The control box of a welding positioner is open on its outer side and on top, and one lid should close both. The box is 122 mm wide, 280 mm deep and 234 mm high.

From the lower front corner, its side lips have 3.3 mm pilot holes for 4.2 mm tapping screws at 14 and 266 mm back, 208 up, and at 34 and 246 back, 9 up. The top lip has two, 12 mm from the machine's side, 38 and 242 back. A bridge handle with M6 screws 120 mm apart goes on top, to carry the 5 kg box off the machine. The lid needs its own earth connection, an M4 stud.

A motor drive and a transformer inside give off a few tens of watts. Spatter and dust fall from above, also past the front panel. With the table upright, large work turns 69 mm in front of the panel. We make 300 a year.

One L-shaped sheet with a single bend covers both open sides, so there is no seam along the top edge for dust to enter. I use 1.2 mm DC01. It is punched rather than laser-cut, because the same machine that makes the holes also forms the louvres.

The heat leaves through 18 louvres in the side, in two columns of nine. Each is 76 mm long, stands out 5 mm and opens downward, so falling spatter slides off the hood.

The top runs 14 mm past the front panel as a visor, well within the 69 mm. The side tapers from that overhang at the top to nothing at the foot.

Six 4.5 mm holes match the pilots. Two 6.6 mm holes take the handle, with nuts inside. A 4 mm hole takes a pressed-in earth stud whose head fills it flush. Powder coat finishes the lid. It insulates, so the stud's thread and a 12 mm circle round it on the inside are masked, and the earth terminal sits on bare steel.

CAD program (build123d, mm):

```python
"""Box cover."""

from build123d import *

CLEAR = {4: 4.5, 5: 5.5, 6: 6.6, 8: 9, 10: 11, 16: 17.5}
BOX_W = 122
BOX_D = 280
BOX_H = 234
SHEET = 1.2
VISOR = 14
STUD_HOLE = 4
SIDE_SCREWS, TOP_SCREWS = [(14, 208), (266, 208), (34, 9), (246, 9)], [(-12, 38), (-12, 242)]
LOUVRE, LOUVRE_Y, LOUVRE_Z, LOUVRE_PITCH, LOUVRES = (76, 13, 5), (103, 212), 42, 19, 9
HANDLE_X = -64
HANDLE_SPAN = 120
LID_STUD = (-95, 200)
UP = (Align.CENTER, Align.CENTER, Align.MIN)


def between(x0, x1, y0, y1, mode=Mode.ADD):
    with Locations((x0, y0)):
        Rectangle(x1 - x0, y1 - y0, align=Align.MIN, mode=mode)


BEND = 2 * SHEET
HANDLE_SCREWS = [(HANDLE_X, BOX_D / 2 + side * HANDLE_SPAN / 2) for side in (-1, 1)]
LOUVRES_AT = [(y, LOUVRE_Z + k * LOUVRE_PITCH) for y in LOUVRE_Y for k in range(LOUVRES)]


def louvre_hood(lift):
    """A louvre's hood on the plane z = lift, open toward -y."""
    length, width, height = LOUVRE
    with BuildPart() as hood:
        with BuildSketch(Plane.XZ.offset(width / 2)):
            with Locations((0, lift)):
                Polygon((-length / 2, 0), (length / 2, 0), (length / 2 - height, height), (height - length / 2, height), align=None)
        extrude(amount=-width)
        split(bisect_by=Plane((0, width / 2, lift), z_dir=(0, height, width)), keep=Keep.BOTTOM)
        if lift:
            Box(length, width, lift, align=UP)
    return hood.part


outer = -BOX_W - SHEET
with BuildPart() as cover:
    with BuildSketch(Plane.XZ.offset(VISOR)) as angle:
        between(outer, 0, 0, BOX_H + SHEET)
        between(-BOX_W, 0, 0, BOX_H, Mode.SUBTRACT)
        fillet(angle.vertices().sort_by_distance((outer, BOX_H + SHEET))[0], BEND)
        fillet(angle.vertices().sort_by_distance((-BOX_W, BOX_H))[0], SHEET)
    extrude(amount=-BOX_D - VISOR)
    with BuildSketch(Plane.YZ.offset(outer)):
        Polygon((-VISOR, 0), (0, 0), (-VISOR, BOX_H - SHEET), align=None)
        with Locations(*SIDE_SCREWS):
            Circle(CLEAR[4] / 2)
    extrude(amount=SHEET, mode=Mode.SUBTRACT)
    with BuildSketch(Plane.XY.offset(BOX_H)):
        with Locations(*TOP_SCREWS):
            Circle(CLEAR[4] / 2)
        with Locations(*HANDLE_SCREWS):
            Circle(CLEAR[6] / 2)
        with Locations(LID_STUD):  # filled flush by the earth stud's head
            Circle(STUD_HOLE / 2)
    extrude(amount=SHEET, mode=Mode.SUBTRACT)
    with Locations(*[Plane((-BOX_W, y, z), x_dir=(0, -1, 0), z_dir=(-1, 0, 0)) for y, z in LOUVRES_AT]):
        add(louvre_hood(SHEET))
        add(louvre_hood(0), mode=Mode.SUBTRACT)

result = cover.part
```
